Please design the tube that holds one CR123A cell (17 x 34.5 mm) in a viewer's plastic housing and carries its minus current, up to 60 mA, from the cap to a soldered lead. Measure from the housing's rear face, forward negative.

- Housing: 19.15 bore, opened to 20.45 for the last 1.5 mm to take a 1 mm O-ring. A bulkhead from −31 to −28.8 has a 13.6 mm square hole, corners cut to 16.2 diameter. It must stop the tube turning and hold it in.
- Cell: plus end forward, from −25 to 9.5.
- Insulating plug behind the plus contact: 17.1 diameter, front face at −27.1, with a 4.8 spigot 3 mm long. It is glued into the tube, and the contact is glued into it.
- Cap: anodised aluminium, female M21 x 1, with a 21.5 seal bore from 1.5 to 3.6 for a 1 mm O-ring. Its inner shoulder lands at 9.5 and must make contact.

The housing must stay watertight while the cap is off.

The tube is a conductor, a seal and a thread in one, so it is metal: aluminium 6061, turned, its end milled square. It is nickel plated, since anodising would insulate it.

The bore is 17.3 mm and the outside 18.9 mm, which leaves a 0.8 mm wall. The rear end finishes flush with the cell at 9.5, where the cap's shoulder lands and picks up the current. The cap is anodised, so its shoulder must be masked or turned bare, or no current passes.

A 24.6 mm flange stops the tube on the housing and traps the first O-ring, squeezed about 22 %. Behind it a 19.9 mm groove takes the cap's O-ring, squeezed 20 %, and then comes the M21 x 1 thread.

The front end is a 13.4 mm square that passes through the bulkhead and takes the cap's tightening torque. An M2 hole in one flat, just beyond the bulkhead, takes a solder tag. The tag carries the minus lead, and with its screw it keeps the tube from pulling out. The screw must be 4 mm long: under a 0.3 mm tag its tip stops 0.5 mm short of the plus lead's hole, while a 5 mm screw would enter that hole and could short the cell. A 5 mm hole through the floor takes the plug's spigot and the plus lead. The glue round the plug and the contact must close this way all round, as it alone keeps water out of the housing here while the cap is off.

The part in FreeCAD (millimetres):

```python
"""Battery sleeve.

Stations (names in _X) are 24 more than the brief's measures from the housing's rear face.
The part's origin lies on its axis at its front end, 36 mm ahead of that face, with +z rearward.
"""

import FreeCAD as App
import Part
from FreeCAD import Vector

EDGE = 0.12  # chamfer of turned corners
GLUE = 0.1
MOULDED = 0.2
BOSS_END_X = 24
BULKHEAD_X = -7
CELL_BORE = 17.3
SLEEVE_D, SLEEVE_X, SLEEVE_FLOOR_X, SLEEVE_END_X, CAP_THREAD, CAP_SEAL_BORE = 18.9, -12, -4.3, 33.5, (21, 1), 21.5
SQUARE = 13.4
SQUARE_D = 16
TAG_D = 4.2
TAG_X = BULKHEAD_X - TAG_D / 2 - MOULDED  # the tag and its screw keep the sleeve in
PLUG_X = SLEEVE_FLOOR_X + 1.2
PLUG_SPIGOT_D = 4.8
FLANGE_END_X = 25.3
CAP_D = 24.6


def disc(d, start, end):
    """A cylinder about z between two stations; the origin lies at the station SLEEVE_X."""
    return Part.makeCylinder(d / 2, end - start, Vector(0, 0, start - SLEEVE_X))


def chamfer_rims(shape, d, *stations):
    """Chamfer the circular edges of diameter d at the given stations."""
    rims = [
        e for e in shape.Edges
        if isinstance(e.Curve, Part.Circle)
        and abs(e.Curve.Radius - d / 2) < 1e-4
        and any(abs(e.Curve.Center.z - (x - SLEEVE_X)) < 1e-4 for x in stations)
    ]
    return shape.makeChamfer(EDGE, rims)


# square shank with turned corners
shank = chamfer_rims(disc(SQUARE_D, SLEEVE_X, SLEEVE_FLOOR_X), SQUARE_D, SLEEVE_X).common(
    Part.makeBox(SQUARE, SQUARE, SLEEVE_FLOOR_X - SLEEVE_X, Vector(-SQUARE / 2, -SQUARE / 2, 0))
)

# barrel, flange, seal spigot, undercut and cap thread
barrel = chamfer_rims(disc(SLEEVE_D, SLEEVE_FLOOR_X, BOSS_END_X), SLEEVE_D, SLEEVE_FLOOR_X)
flange = chamfer_rims(disc(CAP_D, BOSS_END_X, FLANGE_END_X), CAP_D, BOSS_END_X, FLANGE_END_X)
spigot = chamfer_rims(
    disc(CAP_SEAL_BORE - GLUE, FLANGE_END_X, FLANGE_END_X + 0.5), CAP_SEAL_BORE - GLUE, FLANGE_END_X + 0.5
)
undercut = disc(CAP_SEAL_BORE - 1.6, FLANGE_END_X + 0.5, FLANGE_END_X + 2.1)
thread = chamfer_rims(
    disc(CAP_THREAD[0], FLANGE_END_X + 2.1, SLEEVE_END_X), CAP_THREAD[0], FLANGE_END_X + 2.1, SLEEVE_END_X
)

sleeve = shank.multiFuse([barrel, flange, spigot, undercut, thread])

# bores for the plug and the cell, with chamfered rims
sleeve = sleeve.cut(disc(PLUG_SPIGOT_D + MOULDED, SLEEVE_X, PLUG_X))
sleeve = sleeve.cut(disc(CELL_BORE, PLUG_X, SLEEVE_END_X)).removeSplitter()
sleeve = chamfer_rims(sleeve, CELL_BORE, SLEEVE_END_X)
sleeve = chamfer_rims(sleeve, PLUG_SPIGOT_D + MOULDED, SLEEVE_X, PLUG_X)

# hole for the tag's screw, toward -y
screw_hole = Part.makeCylinder(1, SQUARE_D, Vector(0, 0, TAG_X - SLEEVE_X), Vector(0, -1, 0))

result = sleeve.cut(screw_hole)
Part.show(result)
```
